Inside the sprung knuckle of a prosthetic finger, a torsion spring needs something to keep its coil centred on the joint's brass sleeve, which is 4.54 mm across. The coil has two turns of 1.6 mm wire on a mean diameter of 11 mm, and winds up to 30° tighter when the fingertip is pushed back. It lies in a pocket 13.1 mm across and 5.4 mm wide. Coil and arbor go into the pocket first, and the sleeve is then pushed in from the side, where nobody can see the hole. The joint runs dry, and 180 pieces are needed a year.

Winding tighter shrinks the coil. Its inside is 9.4 mm at rest; 30° on two turns takes the mean diameter from 11 to about 10.56 mm, and the inside to about 8.96 mm. An arbor that filled the resting coil would choke it, so the outside is 8.6 mm.

The piece rubs on brass and steel without grease, which suits acetal, turned and drilled from rod. The 4.6 mm bore turns freely on the sleeve. The length of 5 mm leaves 0.4 mm in the pocket, so the cheeks never pinch it.

The blind assembly decides the mouth. The arbor can lie 0.4 mm off centre in the coil, and the coil 0.25 mm off centre in its pocket, 0.65 mm together. A countersink to 6.6 mm catches a sleeve that is 1 mm off and leads it in. The outer edges have 0.3 mm chamfers, so that the arbor slips into the coil.

CAD program (FreeCAD, mm):

```python
"""Spring arbor."""

import FreeCAD as App
import Part
from FreeCAD import Vector

LEAD_IN = 0.3
SLEEVE_HOLE = 4.6
ARBOR, ARBOR_MOUTH = (8.6, SLEEVE_HOLE, 5), 6.6


def bore(d, length, lead):
    """A hole along the axis, with a lead-in chamfer at its top."""
    hole = Part.makeCylinder(d / 2, length)
    mouth = Part.makeCone(d / 2, d / 2 + lead, lead, Vector(0, 0, length - lead))
    return hole.fuse(mouth)


def pin(d, length):
    """A pin with a lead-in at each end."""
    body = Part.makeCylinder(d / 2, length)
    rims = [e for e in body.Edges if isinstance(e.Curve, Part.Circle)]
    return body.makeChamfer(LEAD_IN, rims)


def bush(outer, inner, length, mouth):
    piece = pin(outer, length).cut(bore(inner, length, (mouth - inner) / 2))
    return piece.removeSplitter()


result = bush(*ARBOR, ARBOR_MOUTH)
Part.show(result)
```
